Wanted: the hub that joins a plastic track sprocket to its drive shaft on an outdoor robot, 60 a year.

Distances run outward from the outer face of the shaft's last bearing.

- Shaft: 25 mm, ending at 58, with an 8 mm wide key that stands 3 mm proud from 20 to 52.
- Bearing: 25 x 52. The hub must press on its inner ring only, which is 33.6 mm across.
- Rotary seal for a 35 mm running surface, from 2 to 9. Its housing also ends at 9.
- Sprocket: bore 40, from 20 to 48, with a 4 mm clamp ring outside it. Four M6 screws on a 58 mm circle come in from outside, through steel sleeves that need a hard, flat face at 20.
- An end cap bolted to the shaft pushes the hub inward.

Peak torque is 70 N m, and the belt pulls sideways with up to 2,800 N. Wet grass and grit surround it.

The seal runs directly on this part in the wet, so a rusting surface would soon cut the lip. I turn it from 303 stainless, which also machines and taps freely. But bare 303 has only about 200 HB, and a lip seal in grit needs about 55 HRC (560 HB), or the lip wears a groove in the sleeve and leaks. So I have the sleeve hard-chromed under the seal, which gives about 900 HV where 55 HRC is about 600 HV. It is turned to 34.8 mm from 0 to 10, plated there with all else masked, and plunge-ground back to 35 mm, which leaves 0.1 mm of chrome.

From the bearing outward there is first a 35 mm sleeve for the seal. A 1 mm chamfer cuts its end face to 33 mm, so it touches only the inner ring. Next comes a 74 mm flange, 8 mm thick, starting 3 mm clear of the seal housing. Its outer face is the seat for the sprocket's sleeves, and four M6 threads go right through it. A 39.94 mm spigot then centres the sprocket and clamp ring.

The hub ends at 59 mm, 1 mm beyond the shaft, so the end cap clamps hub and bearing before it can touch the shaft. The keyway is broached through. At 70 N m the key's flank carries about 5,000 N on 24 x 3 mm, or 70 MPa.

CAD program (CadQuery, mm):

```python
"""Sprocket hub. Its sleeve runs in the seal and clamps the outer bearing

z points outward, and the bearing's outer face, the brief's 0, lies at z = 64.
"""

import cadquery as cq

BELT_W = 325
SPROCKET_WEB = 14
SPROCKET_PCD = 58
HULL_W = 230
TUB_T = 3

TUB_W = HULL_W - TUB_T
SEAL_Z = 66
SPROCKET_Z = BELT_W - TUB_W
HUB_END = 123

start, face = SEAL_Z - 2, SPROCKET_Z - SPROCKET_WEB
inner, outer = cq.selectors.RadiusNthSelector(0), cq.selectors.RadiusNthSelector(-1)

# The sleeve is drawn as ground: from z = 64 to 74 it is turned to 34.8, hard-chromed, and plunge-ground back to 35
hub = (
    cq.Workplane("XZ")
    .polyline([(12.52, start), (17.5, start), (17.5, face - 8), (37, face - 8), (37, face), (19.97, face), (19.97, HUB_END), (12.52, HUB_END)])
    .close()
    .revolve(360, (0, 0), (0, 1))
)
hub = hub.edges("%CIRCLE").edges(outer).chamfer(0.5)
for end in ("<Z", ">Z"):
    hub = hub.faces(end).edges(inner).chamfer(0.5)
    hub = hub.faces(end).edges(outer).chamfer(1)

hub = hub.cut(cq.Workplane("XY").box(15.8, 8, HUB_END, centered=(False, True, False)))  # keyway to DIN 6885
hub = hub.cut(
    cq.Workplane("XY", origin=(0, 0, face))
    .polarArray(SPROCKET_PCD / 2, 45, 360, 4)
    .circle(6 / 2)
    .extrude(-8)
)

result = hub
```
